Two greased spur gears drive each track of our robot, and they need a housing that keeps grit out. Ten a year, left and right.

Datum: the drum's axle, at the hull wall's outer face. The large gear has a tip radius of 55.5 mm; the pinion, 99 mm forward, has 46.5. Both have their teeth from 7.5 to 19.5 mm off the wall. The pinion's 26 mm hub reaches 21.5 mm.

A fixed axle flange, 104 mm across and 6 mm thick, lies on the wall round the datum. The motor's plate sits 22 mm off the wall on three 10 mm posts, 55 mm from the pinion's axis at 0 and ±54 degrees. The turning drum has a neck of 56 mm radius with a felt strip from 22.5 to 25.5 mm, which stands out to 57.2 mm radius when free. Its toothed part, of 62.7 mm radius, starts at 27 mm. The track's belt is wider than that part: it starts 2 mm off the wall, so it runs round the case too, with the tips of its teeth at 60.2 mm radius.

The hull's bay begins 65 mm forward of the datum, between floor and lid 108 mm apart. Its end beside the gears must be closed too. A deck above overhangs the wall by 1.5 mm.

Two overlapping round chambers, a collar and a flat wall in one piece suit printing in PA12, and ten a year would never pay for a mould. Side walls are 2.4 mm. That makes the large chamber 58.9 mm in outer radius, 1.3 mm inside the belt's teeth, so its wall must not grow outward.

Both chambers clear the gear tips by 1 mm. The large one continues outward as a collar of 56.5 mm radius, in which the felt is squeezed from 4 to 3.3 mm, or 17%. The collar ends 0.8 mm before the drum's teeth, and a chamfer at its mouth leads the felt in.

At the wall, a 5 mm back fits round the axle's flange with 0.15 mm of gap. Over the pinion the case is 22 mm high, the same as the posts, so the motor's plate traps it. Three lugs slip over the posts and locate it. A 107 mm wall closes the bay's end.

Two flats, 2 mm deep, clear the overhanging deck. There is one above and one below, which keeps the case symmetrical, so one print fits left and right. Joints are bedded in sealant.

The model, in FreeCAD:

```python
"""Gear case."""

import math

import FreeCAD as App
import Part
from FreeCAD import Vector

AXLE_X = 270
MAIN_Y = 36
BODY_X, BODY_H = 205, 54
SPINE_Y = 34
STUB_FLANGE_D = 104
STUB_FLANGE_T = 6
DRUM_Y = 53.5
DRUM_TEETH_Y = 61
GEAR_MODULE = 1.5
TRACK_GEAR_TEETH = 72
TRACK_PINION_TEETH = 60
PINION_HUB_D = 26
TRACK_CENTRES = GEAR_MODULE * (TRACK_GEAR_TEETH + TRACK_PINION_TEETH) / 2
POST_R = 55
POST_ANGLES = (-54, 0, 54)
POST_D = 10
POST_L = 22
UP, DOWN = Vector(0, 0, 1), Vector(0, 0, -1)


def polar(r, angle, centre=(0, 0)):
    return (centre[0] + r * math.cos(math.radians(angle)), centre[1] + r * math.sin(math.radians(angle)))


def on(z, points):
    return [(x, y, z) for x, y in points]


def drilled(part, points, d, depth, way=UP):
    """Holes that open toward way."""
    return part.cut([Part.makeCylinder(d / 2, depth, Vector(*p), way * -1) for p in points])


def lead_in(part, points, d, size, way=UP):
    return part.cut([Part.makeCone(d / 2 + size, d / 2, size, Vector(*p), way * -1) for p in points])


def tip_radius(module, teeth):
    return module * (teeth + 2) / 2


POSTS = [polar(POST_R, a) for a in POST_ANGLES]
CASE_BORE_R = tip_radius(GEAR_MODULE, TRACK_GEAR_TEETH) + 1


def make_gear_case():
    """Shuts the greased track gears in: a back round the stub's flange, a cover over the pinion, and a collar in which the drum's felt runs. Bedded in sealant."""
    pinion, wall, back = tip_radius(GEAR_MODULE, TRACK_PINION_TEETH) + 1, 2.4, STUB_FLANGE_T - 1
    lugs, height, play = [(TRACK_CENTRES + x, y) for x, y in POSTS], DRUM_TEETH_Y - SPINE_Y - 0.8, 0.3
    flange_w = 2 * BODY_H - 1
    part = Part.makeCylinder(pinion + wall, POST_L, Vector(TRACK_CENTRES, 0, 0))
    solids = [Part.makeBox(wall, flange_w, POST_L, Vector(AXLE_X - BODY_X + 1.5 - wall / 2, -flange_w / 2, 0))]
    solids += [Part.makeCylinder(POST_D / 2 + 3.5, POST_L, Vector(*p)) for p in on(0, lugs)]
    solids.append(Part.makeCylinder(CASE_BORE_R + wall, height))
    part = part.multiFuse(solids).removeSplitter()
    part = drilled(part, [(0, 0, back)], 2 * CASE_BORE_R, DRUM_TEETH_Y, DOWN)
    part = lead_in(part, [(0, 0, height)], 2 * CASE_BORE_R, size=0.8)
    part = drilled(part, [(0, 0, back)], STUB_FLANGE_D + play, back)
    part = drilled(part, [(TRACK_CENTRES, 0, 0)], 2 * pinion, DRUM_Y - SPINE_Y + 0.7, DOWN)
    part = drilled(part, [(TRACK_CENTRES, 0, POST_L)], PINION_HUB_D + 2, POST_L)
    part = drilled(part, on(POST_L, lugs), POST_D + 0.4, POST_L)
    for y in (-BODY_H - 4.75, BODY_H + 4.75):
        part = part.cut(Part.makeBox(2 * CASE_BORE_R, 10, MAIN_Y - SPINE_Y, Vector(-CASE_BORE_R, y - 5, 0)))
    return part.removeSplitter()


result = make_gear_case()
Part.show(result)
```
